- Holds one joint drive of a robot arm; a port at right angles carries the neighbouring link.
- Datum: crossing of joint axis z and port axis x.
- Gear: 110 mm across, on a 5 mm bearing plate seated at z −14.5, twelve M4 screws through both on a 101 mm circle. Output seal: 112 × 5 mm, stopped at z −51.5. Front: z −59.5.
- Bonded in: stator, 76 mm, z −10 to 16; bearing, 37 mm, z 19 to 26.
- Pressed in above the motor: a 7 mm bush at y −31, through the deck at z 28, and a 6.5 mm sleeve at y 33, through the wall from z 20.5 to 24.5.
- Board: four M3 on a 98 mm circle, z 42.
- Lid: 119 mm across its bead, over a 117 mm rim on a plane through z 41 that rises 19° toward the port.
- Port seam: x 70.8, 115 mm across, twenty 30° face teeth, one of them wider, clamp ridge 92 mm.
- Torque: 150 N m, 260 in a shock.
- Indoors, splashes. 18,000 a year.

At 18,000 a year a die pays for itself, so this is an A380 casting with at least 0.5 mm of stock on the seats, then machined and painted. The main rooms taper by 1.3° to leave the die.

The lid's 117 mm rim sets the barrel. That leaves 3.5 mm of wall beside the gear and 2.5 mm at the seal. The port's ring-shaped pocket cuts 0.2 mm into the barrel, so beside it the seal has 2.3 mm, the barrel's thinnest place. The gear screws into a 6.3 mm web, more than one and a half diameters of M4 thread. In a shock each screw's share is 260 / 0.0505 / 12 = 430 N.

A sleeve rises from the web around the stator and closes into the bearing's seat, so one set-up can bore gear, motor and bearing in line. The bearing stops against a 2 mm lip.

The four board posts are tall, so ribs tie them to the wall. Barrel and port meet in a 5 mm blend. Behind the clamp ridge, a ring-shaped pocket takes out metal that would otherwise be a thick lump.

The part in CadQuery (millimetres):

```python
"""Large housing."""

from math import cos, radians, sin, tan
import cadquery as cq

SHOULDER_OFFSET = 137.8


class WIDE:
    r, tip, neck, bore, teeth = 57.5, 46, 43, 40.5, 20


FLANK, RIDGE, SHOULDER, NECK_ROOT = 30, 3.2, 6.5, 0.9
TOOTH_HALF, KEY_TOOTH_HALF = 2.6, 3.6  # the teeth centre the seam without a spigot
TOOTH_TIP = -0.8
TOOTH_ROOT = 1.1
SLIDE_RING = 1


class LARGE:
    r, port_r, front, blend = 58.5, WIDE.r, -59.5, 5
    rim_z, rim_slope, lid_top = 41, 19, 75
    post_r, post_d, posts = 49, 6.5, (45, 135, 225, 315)
    # gear, motor and bearings
    wall_r, gear_r, seat, web = 54.5, 55, -14.5, 6.3
    sleeve_r, back, back_wall, deck = 41.5, 20.5, 4, 28
    spline_z = -52.5
    screw, gear_circle, gear_screws = 4, 50.5, range(0, 360, 30)
    seal_r = 56
    stator_r, stack = 38, (-10, 16)
    bearing_r = 18.5
    catch_r, lead_r, lead_d = 31, 33, 6.5


OUT_SEAM = SHOULDER + SLIDE_RING - LARGE.front
PORT_SEAM = SHOULDER_OFFSET - OUT_SEAM
DIE_STOCK = 0.5
DRAFT = 1.3
BEARING_LIP = 2
LEAD_IN = 0.5
GROUND_FIT = 0.015
ENCODER_Z = 9
ENCODER = 3.6
AIR_GAP = 0.5
READER = 0.9
BOARD_Z = ENCODER_Z + ENCODER + AIR_GAP + READER
GUARD_PRESS = 0.15
GUIDE_D = 7
GUIDE_PRESS = 0.02
CATCH_BOSS_R = 6


def slope(angle):
    return tan(radians(angle))


def polar(r, angle):
    return r * cos(radians(angle)), r * sin(radians(angle))


def circle_of(r, angles):
    return [polar(r, a) for a in angles]


FLIP = cq.Location((0, 0, 0), (1, 0, 0), 180)
HALF_TURN = cq.Location((0, 0, 0), (0, 0, 1), 180)
PORT = cq.Location(cq.Plane(origin=(0, 0, 0), xDir=(0, 0, 1), normal=(1, 0, 0)))


def placed(body, location):
    return cq.Workplane(obj=body.val().moved(location))


def half_section(points, rounds=()):
    """Sketch of (radius, height) points for a revolve about z; rounds are (corner number, radius)."""
    section = cq.Sketch().polygon([*points, points[0]])
    for k, r in rounds:
        section = section.vertices(cq.NearestToPointSelector((*points[k], 0))).fillet(r).reset()
    return section


def turned(points, rounds=()):
    return cq.Workplane("XZ").placeSketch(half_section(points, rounds)).revolve(360, (0, 0, 0), (0, 1, 0))


def ring(inner, outer, low, high):
    return turned([(inner, low), (outer, low), (outer, high), (inner, high)])


def drill(body, places, z, d, depth, point=False):
    """Holes that go down from each place; with a point they end in the drill's cone."""
    hole = turned([(0, 0), (0, -depth - 0.18 * d * point), (d / 2, -depth), (d / 2, 0)])
    for x, y in places:
        body = body.cut(hole.translate((x, y, z)))
    return body


PITCH = {2: 0.4, 3: 0.5, 4: 0.7, 5: 0.8, 6: 1, 8: 1.25, 10: 1.5}


def tap(body, places, z, d, depth):
    """Blind tapped holes: the core hole runs on for two pitches."""
    body = drill(body, places, z, d, depth)
    return drill(body, places, z, round(d - PITCH[d], 1), depth + 2 * PITCH[d], point=True)


def seam_outline(s, face):
    """From the rim of the mating face over the ridge to the foot of the shoulder."""
    return [(s.tip, face), (s.tip, RIDGE), (s.neck, RIDGE + (s.tip - s.neck) * slope(FLANK)), (s.neck, SHOULDER)]


def neck_rounds(k):
    """Both corners of a clamp's groove are round; k is the number of the first in its outline."""
    return [(k, NECK_ROOT), (k + 1, NECK_ROOT)]


def tooth_prism(s, half):
    low, high = half - 1.2 / slope(FLANK), half + TOOTH_ROOT / slope(FLANK)
    return (
        cq.Workplane("YZ", origin=(s.bore - 2, 0, 0))
        .polyline([(-low, -1.2), (low, -1.2), (high, TOOTH_ROOT), (-high, TOOTH_ROOT)])
        .close()
        .extrude(s.tip - s.bore + 4)
    )


def tooth_gaps(s):
    gaps = ring(s.bore - 0.5, s.tip + 0.5, TOOTH_TIP - 0.2, TOOTH_ROOT)
    for k in range(s.teeth):
        prism = tooth_prism(s, TOOTH_HALF if k else KEY_TOOTH_HALF)
        gaps = gaps.cut(prism.rotate((0, 0, 0), (0, 0, 1), 360 * k / s.teeth))
    return gaps


def rim_plane(j, lift=0):
    c, s = polar(1, j.rim_slope)
    return cq.Plane(origin=(0, 0, j.rim_z + lift), xDir=(c, 0, s), normal=(-s, 0, c))


def beyond(plane):
    """A block that covers all on the plane's upper side."""
    return cq.Workplane(plane).box(400, 400, 200, centered=(True, True, False))


def tee(j, low, high, reach):
    """Barrel and port, blended into each other."""
    barrel = placed(ring(0, j.r, low - 20, high + 20), HALF_TURN)
    body = (
        barrel.union(placed(ring(0, j.port_r, 0, reach + 20), PORT))
        .edges()
        .filter(lambda e: e.geomType() not in ("LINE", "CIRCLE"))
        .fillet(j.blend)
    )
    limits = (
        cq.Workplane("XY")
        .box(reach + 2 * j.r, 4 * j.r, high - low, centered=(False, True, False))
        .translate((-2 * j.r, 0, low))
    )
    return body.intersect(limits)


def seal_stop(j):
    return j.spline_z + 1


def drive_bore(j):
    """Seats of output seal, gear, stator and rear bearing, from the front; the bearing is bonded, and takes the cam's thrust both ways."""
    c, rear, seat = LEAD_IN, j.deck - BEARING_LIP, j.bearing_r + GROUND_FIT
    return [(j.seal_r + 0.3, j.front), (j.seal_r, j.front + c), (j.seal_r, seal_stop(j)), (j.gear_r + 0.3, seal_stop(j)), (j.gear_r, seal_stop(j) + c),
            (j.gear_r, j.seat), (j.stator_r + c, j.seat), (j.stator_r, j.seat + c),
            (j.stator_r, j.stack[1]), (j.stator_r - 1, j.stack[1]), (j.stator_r - 1, j.back), (j.bearing_r + c, j.back),
            (seat, j.back + c), (seat, rear), (j.bearing_r - 1.5, rear), (j.bearing_r - 1.5, j.deck + 2)]


def drive_room(j, stock):
    """The drive's bore as cast."""
    t, gear, stator, bearing = slope(DRAFT), j.gear_r - stock, j.stator_r - 1 - stock / 2, j.bearing_r - 1.5 - stock
    mouth, lean = j.seal_r - stock, t * (seal_stop(j) - j.front)
    return turned([(0, j.front - stock), (mouth, j.front - stock), (mouth - lean, seal_stop(j) - stock), (gear - lean, seal_stop(j) - stock),
                   (gear - t * (j.seat - j.front), j.seat - stock), (stator, j.seat - stock),
                   (stator - t * (j.back - j.seat), j.back - stock), (bearing, j.back - stock), (bearing - 0.5, j.deck + stock), (0, j.deck + stock)],
                  [(4, 2 * stock), (6, 2 * stock)])


def lid_room(j, stock, top):
    """The room round and over the motor's sleeve, less the board's posts and the catch's boss."""
    t, floor, roof = slope(DRAFT), j.seat + j.web, j.back + j.back_wall
    hub = j.bearing_r + j.back_wall
    room = turned([(0, j.deck + stock), (hub, j.deck + stock), (hub + 0.5, roof), (j.sleeve_r, roof), (j.sleeve_r + t * (roof - floor), floor),
                   (j.wall_r - t * (j.rim_z - floor), floor), (j.wall_r + t * (top - j.rim_z), top), (0, top)], [(2, 1), (3, 2), (4, 1), (5, 1)])
    high = j.deck + BOARD_Z + stock
    post = turned([(0, floor - 1), (j.post_d / 2 + slope(1) * (high - floor), floor - 1), (j.post_d / 2, high), (0, high)])
    for x, y in circle_of(j.post_r, j.posts):
        room = room.cut(post.translate((x, y, 0)))
    for a in j.posts:  # ribs tie the tall posts to the wall
        crest = min(high, j.rim_z + slope(j.rim_slope) * polar(j.wall_r, a)[0]) - 2
        rib = (
            cq.Workplane("XY", origin=(j.post_r + 5, 0, floor - 1))
            .rect(10, j.post_d + 1.5)
            .extrude(crest - floor + 1, taper=1)
        )
        room = room.cut(rib.rotate((0, 0, 0), (0, 0, 1), a))
    boss = turned([(0, roof - 1), (CATCH_BOSS_R + 0.5, roof - 1), (CATCH_BOSS_R, j.deck + stock), (0, j.deck + stock)])
    return room.cut(boss.translate((0, -j.catch_r, 0)))


def port_room(j, port, stock):
    """The port as cast: it opens into the lid's room above the gear."""
    mouth, end = WIDE.bore - stock, port - TOOTH_TIP + stock
    room = placed(turned([(0, 30), (mouth - slope(0.8) * (end - 30), 30), (mouth, end), (0, end)]), PORT)
    room = room.cut(placed(ring(0, j.wall_r - 1.5, -2 * j.r, 2 * j.r), HALF_TURN))
    gear_wall = turned([(0, -2 * j.r), (j.r, -2 * j.r), (j.r, j.seat + j.web + 1), (0, j.seat + j.web + 7)])
    return room.cut(placed(gear_wall, HALF_TURN))


def port_pocket(end):
    # A ring-shaped pocket behind the clamp cores out the large port
    t, inner, outer = slope(0.8) * (end - 15), WIDE.tip + DIE_STOCK + 0.1, WIDE.r - 3
    pocket = placed(turned([(inner + t, 15), (outer - t, 15), (outer, end), (inner, end)]), PORT)
    return pocket.cut(placed(ring(0, LARGE.r - 0.2, -WIDE.r, WIDE.r), HALF_TURN))


def housing_casting(j, port):
    stock = DIE_STOCK
    casting = tee(j, j.front - stock, j.lid_top, port + stock - SHOULDER).cut(beyond(rim_plane(j, stock)))
    collar = turned([(0, port - SHOULDER), (WIDE.tip + stock + 0.1, port - SHOULDER), (WIDE.tip + stock + 0.1, port - SHOULDER + stock),
                     (WIDE.tip + stock, port - TOOTH_TIP + stock), (0, port - TOOTH_TIP + stock)])
    casting = casting.union(placed(collar, PORT)).cut(port_pocket(port - SHOULDER + stock))
    casting = casting.union(ring(0, j.wall_r - 0.4, 0, j.deck + BOARD_Z + 2 * stock))
    for room in (lid_room(j, stock, j.lid_top), drive_room(j, stock), port_room(j, port, stock)):
        casting = casting.cut(room)
    return casting


j = LARGE
port = PORT_SEAM

part = housing_casting(j, port)
part = part.cut(beyond(cq.Plane(origin=(0, 0, j.front), xDir=(1, 0, 0), normal=(0, 0, -1))))
part = part.cut(turned([(0, j.front), *drive_bore(j), (0, j.deck + 2)]))

# rim, deck and post tops
part = part.cut(ring(j.wall_r - 0.55, j.r + 8, 0, j.lid_top).intersect(beyond(rim_plane(j))))
part = drill(part, [(0, 0)], j.deck + 3, 2 * (j.bearing_r + j.back_wall + 1), 3)
part = drill(part, [(0, -j.catch_r)], j.deck + 3, 2 * (CATCH_BOSS_R + 1), 3)
part = drill(part, circle_of(j.post_r, j.posts), j.deck + BOARD_Z + 3, j.post_d + 0.5, 3)

# port
seam = PORT * cq.Location((0, 0, port)) * FLIP
clamp_face = turned([(0, -5), (j.r + 5, -5), (j.r + 5, SHOULDER), *seam_outline(WIDE, TOOTH_TIP)[::-1], (WIDE.bore, TOOTH_TIP),
                     (WIDE.bore, RIDGE), (0, RIDGE)], neck_rounds(3))
part = part.cut(placed(clamp_face, seam))
part = part.cut(placed(tooth_gaps(WIDE), seam))

part = tap(part, circle_of(j.post_r, j.posts), j.deck + BOARD_Z, 3, 6)
part = drill(part, circle_of(j.gear_circle, j.gear_screws), j.seat + j.web + 1, j.screw, j.web + 1)
part = drill(part, [(0, -j.catch_r)], j.deck, GUIDE_D - GUIDE_PRESS, j.deck - j.back)
part = drill(part, [(0, j.lead_r)], j.deck, j.lead_d - GUARD_PRESS, j.deck - j.back)

result = part
```
